A small servo with a planetary gear must hang sunk in the middle of a robot's cast base, its shaft pointing down. Design the holder; it goes in from above. Heights are from the gear's lower mounting face.

- Gear: Ø40 pilot, 3 mm long, pointing down; four M5 threads on Ø52. The body is Ø60 up to 76 mm, then 60 mm square.
- Base: pad face at +59, Ø124, with a Ø92 bore through 17 mm of iron and four M6 threads on Ø106.
- Below: a lid with a foam gasket and a Ø68 opening for the shaft closes a wiring space round the holder. The gasket needs a rim at −16 to press on.

The gear gives 25 N m. The shaft can push up with 4 kN or pull down with 2.9. Shaft and base must be coaxial. Annual need: 200.

Everything here is round and must share one axis, so the cup is turned from 6061-T6. It is hollowed first; then both pilots are turned in one chucking, which makes them coaxial.

A Ø120 flange, 10 mm thick, rests on the pad and takes the downward pull directly. Upward push goes into four M6 screws, 1 kN each. Below the flange a Ø91.85 spigot, 14 mm long, locates in the Ø92 bore.

The cup is bored Ø68, which clears the Ø60 gear, with a 6 mm wall. The gear's square part starts at 76 mm, above the flange's top at 69. The gear stands on an 8 mm floor, centred by a Ø40 hole.

The wall runs on 8 mm below the floor. Its end is the rim for the gasket, and the 5 mm high screw heads lie inside it, clear of the lid.

The part in CadQuery (millimetres):

```python
"""Drive cup."""

import math
import cadquery as cq

CLEARANCE = {3: 3.4, 4: 4.5, 5: 5.5, 6: 6.6, 8: 9, 10: 11, 12: 13.5}
LEAD_IN = 0.5


def polar(radius, angle):
    return radius * math.cos(math.radians(angle)), radius * math.sin(math.radians(angle))


def ring(diameter, count, first=0):
    return [polar(diameter / 2, first + 360 * k / count) for k in range(count)]


PAD_TOP = 209
SKIRT_Z = 132
GASKET_ROOM = 2
WRIST_Z = 150
WRIST_PILOT = (40, 3)
WRIST_SCREWS = ring(52, 4, 45)
CUP_D, CUP_BORE, CUP_FLOOR, CUP_FLANGE, CUP_SCREWS = 80, 68, 8, (120, 10), ring(106, 4, 45)
CUP_PILOT, CUP_PLAY = (92, 14), 0.15
CUP_RIM = SKIRT_Z + GASKET_ROOM - WRIST_Z

(flange, thick), seat, outer, bore, pilot = CUP_FLANGE, PAD_TOP - WRIST_Z, CUP_D / 2, CUP_BORE / 2, WRIST_PILOT[0] / 2
spigot, step, top = (CUP_PILOT[0] - CUP_PLAY) / 2, seat - CUP_PILOT[1], seat + thick

cup = (
    cq.Workplane("XZ")
    .polyline([
        (pilot, -CUP_FLOOR), (bore, -CUP_FLOOR), (bore, CUP_RIM), (outer - 1, CUP_RIM),
        (outer, CUP_RIM + 1), (outer, step), (spigot - 1, step), (spigot, step + 1), (spigot, seat),
        (flange / 2, seat), (flange / 2, top), (bore + 1, top), (bore, top - 1), (bore, 0),
        (pilot + LEAD_IN, 0), (pilot, -LEAD_IN),
    ])
    .close()
    .revolve(360, (0, 0, 0), (0, 1, 0))
)
cup = (
    cup.copyWorkplane(cq.Workplane("XY", origin=(0, 0, top)))
    .pushPoints(CUP_SCREWS)
    .hole(CLEARANCE[6], thick)
)
cup = (
    cup.copyWorkplane(cq.Workplane("XY"))
    .pushPoints(WRIST_SCREWS)
    .hole(CLEARANCE[5], CUP_FLOOR)
)

result = cup
```
